Please design the first link of a two-part arm that carries a welding machine's screens and keyboard. Datum: the pillar's axis and shoulder, with x along the link and z up.

- **Pillar:** journal 19.94 mm, standing 30.7 mm above the shoulder. The upper 0.7 mm is for a spring washer. A 6 mm pin stands 8 mm proud of the shoulder, 15 mm from the axis; at the start of the swing it lies on the side away from the elbow. The link swings 90° anticlockwise from there and must stop at both ends.
- **Elbow, at x = 400:** the second link's half-lap end has a 20 mm radius and sits between z = 14.7 and 30. It turns on a bush held by an M10 screw from above. A 6 mm pin, 8 mm proud of the lap at x = 385, limits it.
- **Load:** 140 N, hand included, up to 300 mm beyond the elbow.

Quantity: 100 a year, for indoor use.

With the arm straight, 140 N acts 700 mm from the pillar: 98 N m. A bar 40 mm wide and 30 mm high, less the bore and the stop groove, keeps a section modulus of about 2,350 mm³ there. That gives 42 MPa, which 6061-T6 carries easily.

At the elbow the link is cut down to 14.7 mm, so that the second link laps it at the same height. Across the M10 thread, 42 N m on 30 x 14.7²/6 = 1,080 mm³ makes 39 MPa. The lap starts 34 mm before the pivot and clears the other link's 20 mm end.

The stops are built in. A groove 6.4 mm wide and 8.5 mm deep runs a quarter turn round the pillar's bore, and its ends meet the pin. The elbow's pin presses into a 5.97 mm hole, 9 mm deep.

The link is milled from bar with fully rounded ends. The 20 mm bore has a 0.5 mm lead-in.

CAD program (CadQuery, mm):

```python
"""Inner link."""

import math
import cadquery as cq

LEAD_IN = 0.5
JOURNAL = 20
LENGTH, WIDTH, THICKNESS = 400, 40, 30
SPLIT, LAP = 14.7, 34
STOP = 30
PIN_TIGHT, PIN_SUNK = 5.97, 8
GROOVE_WIDTH, GROOVE_DEPTH = 6.4, 8.5

link = cq.Workplane("XY").pushPoints([(LENGTH / 2, 0)]).slot2D(LENGTH + WIDTH, WIDTH).extrude(THICKNESS)

lap = (
    cq.Workplane("XY", origin=(LENGTH - LAP, 0, SPLIT))
    .box(LAP + WIDTH, 2 * WIDTH, THICKNESS - SPLIT, centered=(False, True, False))
)
link = link.cut(lap)

# A bore with a lead-in at its mouth.
link = link.pushPoints([(0, 0)]).circle(JOURNAL / 2).cutBlind(THICKNESS)
link = link.faces("<Z").edges(cq.selectors.RadiusNthSelector(0)).chamfer(LEAD_IN)

# The arc in which a pivot's stop pin runs.
middle, r = STOP / 2, GROOVE_WIDTH / 2
inner, outer = middle - r, middle + r
diagonal = math.sqrt(0.5)
groove = (
    cq.Workplane("XY")
    .moveTo(0, outer)
    .threePointArc((-outer * diagonal, outer * diagonal), (-outer, 0))
    .threePointArc((-middle, -r), (-inner, 0))
    .threePointArc((-inner * diagonal, inner * diagonal), (0, inner))
    .threePointArc((r, middle), (0, outer))
    .close()
    .extrude(GROOVE_DEPTH)
)
link = link.cut(groove)

pivot = cq.Workplane("XY").pushPoints([(LENGTH, 0)]).circle(10 / 2).extrude(SPLIT)
stop_pin = (
    cq.Workplane("XY", origin=(0, 0, SPLIT - PIN_SUNK - 1))
    .pushPoints([(LENGTH - STOP / 2, 0)])
    .circle(PIN_TIGHT / 2)
    .extrude(PIN_SUNK + 1)
)
link = link.cut(pivot).cut(stop_pin)

result = link
```
